On the back of an upright post, a horizontal plate (44 wide, 140 long, 10 thick) carries a rubber buffer under it that ends the swing of a pendulum frame. A spring's seat is welded to the same post, its underside 93.2 mm above the plate's top. Both plates need support against being bent upward; that is this part's job.

Measured from the post's rear face, buffer and spring both push up at 115 mm. The buffer brings up to 4.5 kN with jolts; the spring, 90 mm to one side, brings 2.1 kN, and the two plates take its twist. The buffer's stud ends flush with the plate's top. The post is 50 mm wide, and the part stands on its middle. Outdoor use, 80 a year.

Left alone, the buffer's plate would fail: 4.5 kN × 115 mm on a 44 × 10 section (733 mm³) is about 700 MPa. A web between the two plates turns them into the flanges of one short bracket.

The web is a plain rectangle of 6 mm S355, laser-cut, welded to the post and both plates, and powder coated. Its height is the 93.2 mm between them. It runs 132 mm out from the post, past the line of force at 115 mm, and stops 8 mm short of the plate's end.

Even if the web took both loads by itself, 6.6 kN × 115 mm over 6 × 93 mm (8,650 mm³) gives 88 MPa. The buffer's stud doesn't stand through, so the lower edge stays straight. But the stud's M8 hole is open at the top and wider than the web, and a bead across it would run into the thread: the lower weld is left out from 105 to 125 mm from the post.

The model, in FreeCAD:

```python
"""Stop rib, drawn lying flat: x runs out from the post's rear face, y up from the top of the buffer's plate, z through the thickness."""

import math
import FreeCAD as App
import Part
from FreeCAD import Vector

BEAM_TUBE = (80, 80, 3)
BEAM = BEAM_TUBE[0]
SIDE_X = 440
PIVOT_Z = 810
SWING = 6
LINK_Z = 495
SPRING_L = 180
SPRING_Z = LINK_Z + BEAM / 2
STOP_PLATE = (44, 140, 10)
STOP_RIB_T = 6
BUFFER = (40, 30)
STOP_Z = PIVOT_Z - (PIVOT_Z - LINK_Z - BEAM / 2) / math.cos(math.radians(SWING)) + (SIDE_X + BUFFER[0] / 2) * math.tan(math.radians(SWING)) + BUFFER[1]

# The web between the buffer's plate and the spring's seat
rib = Part.makeBox(STOP_PLATE[1] - 8, SPRING_Z + SPRING_L - STOP_Z - STOP_PLATE[2], STOP_RIB_T)

result = rib
Part.show(result)
```
